- Joins a robot's roll joint to its wrist fork; the two faces are 339 mm apart.
- Rear: steel hub, 140 mm across, with a spigot of 87.97 mm, 5 mm long, eight M6 threads on a 114 mm circle, the first at 0°, and a 6 mm dowel on the same circle at 202.5°. Screws go in from the wrist's side. Angles at both ends run anticlockwise from the right, seen from the wrist with the roll joint at zero.
- Front: fork flange, 124 mm across, with a spigot of 75.97 mm, 5 mm long, and eight clearance holes for M6 on a 102 mm circle, the first at 22.5°. A 6 mm dowel on the same circle, at 90°, sets its angle. Screws come from the fork's side.
- The wrist's cables, with their plugs on, are drawn through the middle. They twist by up to 180° each way.
- Bending: the elbow drive's peak, 1,029 N m; twist 100 N m.
- Every kilogram here loads the shoulder. 300 a year.

Two wide flanges on a slim tube, light and in one piece: I cast it in A356 with a straight core, in sand at this volume.

The tube is 86 mm outside and 70 mm inside, a section modulus of 35,000 mm³. Even the elbow's full peak gives only 1,029,000 / 35,000 = 29 MPa in the tube's wall, and twist adds little. The 70 mm bore lets the plugs through and gives the cables room to twist over the whole length.

The rear flange is 12 mm thick. Its back is cut clean so that the screws and washers seat flat. The front swells to a 124 mm bell, deep enough for M6 threads of 15 mm. The mould parts along the tube, so the cast ends slope by about 2° and are faced off.

Pilots of 88 and 76 mm are bored at the ends, and a reamed dowel hole in each flange fixes the angle, so that a refitted wrist comes back to its zero.

The model, in CadQuery:

```python
"""Forearm tube. x runs along the roll axis toward the wrist, from the level of the elbow's axis: the rear face lies at x = 196, the front face at 535.
Angles start at +y and run toward +z, which is up."""

import math
import cadquery as cq

LEAD_IN = 0.5
PITCH = {3: 0.5, 4: 0.7, 5: 0.8, 6: 1, 8: 1.25, 10: 1.5, 12: 1.75, 16: 2}
CLEAR = {3: 3.4, 4: 4.5, 5: 5.5, 6: 6.6, 8: 9, 10: 11, 12: 13.5, 16: 18.5}
TUBE_START, TUBE_END, TUBE_D, TUBE_BORE = 196, 535, 86, 70
TUBE_FLANGE_D, TUBE_BELL_D, FLANGE_THICK, TUBE_PILOT = 140, 124, 12, 76
TUBE_BOLTS, FORK_BOLTS = 114, 102  # circles
HUB_PILOT = 88


def polar(radius, angle):
    return radius * math.cos(math.radians(angle)), radius * math.sin(math.radians(angle))


def spun(profile):
    """A profile of (x, radius) revolved about the roll axis."""
    return cq.Workplane("XY").polyline(profile).close().revolve(360, (0, 0), (1, 0))


def stepped_hole(d, depth, pilot_d, pilot_depth):
    """A tapped or reamed hole below z = 0, with the drilled pilot hole and its tip."""
    return (
        cq.Workplane("XZ")
        .polyline([
            (0, 0), (d / 2, 0), (d / 2, -depth), (pilot_d / 2, -depth),
            (pilot_d / 2, -pilot_depth), (0, -pilot_depth - 0.3 * pilot_d),
        ])
        .close()
        .revolve(360, (0, 0), (0, 1))
        .val()
    )


TUBE_DOWEL = [polar(TUBE_BOLTS / 2, 202.5)]
FORK_DOWEL = [polar(FORK_BOLTS / 2, 90)]  # the fork goes back on in one position only, true to the roll joint's zero mark

rear = cq.Workplane("YZ", origin=(TUBE_START, 0, 0))
front = cq.Workplane("YZ", origin=(TUBE_END, 0, 0))
seat = TUBE_START + FLANGE_THICK

# Outside
tube = spun([
    (TUBE_START, 0), (TUBE_START, TUBE_FLANGE_D / 2), (seat + 2, TUBE_FLANGE_D / 2),
    (seat + 5, TUBE_D / 2), (TUBE_END - 38, TUBE_D / 2),
    (TUBE_END - 24, TUBE_BELL_D / 2), (TUBE_END, TUBE_BELL_D / 2), (TUBE_END, 0),
])
for x, radius in [(seat + 5, 6), (TUBE_END - 38, 10), (TUBE_END - 24, 8)]:
    tube = tube.edges(cq.selectors.NearestToPointSelector((x, 0, 0))).fillet(radius)

# Bore, with the rear and front pilots
tube = tube.cut(spun([
    (TUBE_START, 0), (TUBE_START, HUB_PILOT / 2 + LEAD_IN), (TUBE_START + LEAD_IN, HUB_PILOT / 2),
    (TUBE_START + 6, HUB_PILOT / 2), (TUBE_START + 6, TUBE_BORE / 2),
    (TUBE_END - 7, TUBE_BORE / 2), (TUBE_END - 7, TUBE_PILOT / 2),
    (TUBE_END - LEAD_IN, TUBE_PILOT / 2), (TUBE_END, TUBE_PILOT / 2 + LEAD_IN), (TUBE_END, 0),
]))

# Screw seats: the back of the flange, cut from the side
tube = tube.cut(
    cq.Workplane("YZ", origin=(seat, 0, 0))
    .circle(TUBE_FLANGE_D / 2 + 1)
    .circle((TUBE_BOLTS - 13) / 2)
    .extrude(6)
)

# Hub
tube = tube.cut(rear.polarArray(TUBE_BOLTS / 2, 0, 360, 8).circle(CLEAR[6] / 2).extrude(FLANGE_THICK + 1))

# Dowel
tube = tube.cut(rear.pushPoints(TUBE_DOWEL).circle(6 / 2).extrude(FLANGE_THICK + 1))

# Fork
fork_tap = stepped_hole(6, 15, 6 - PITCH[6], 15 + 2 * PITCH[6])
tube = tube.cut(
    front.polarArray(FORK_BOLTS / 2, 22.5, 360, 8).eachpoint(lambda loc: fork_tap.moved(loc), True)
)

# Fork dowel
fork_ream = stepped_hole(6, 10.5, 6 - 0.2, 10.5 + 1)
tube = tube.cut(front.pushPoints(FORK_DOWEL).eachpoint(lambda loc: fork_ream.moved(loc), True))

result = tube
```
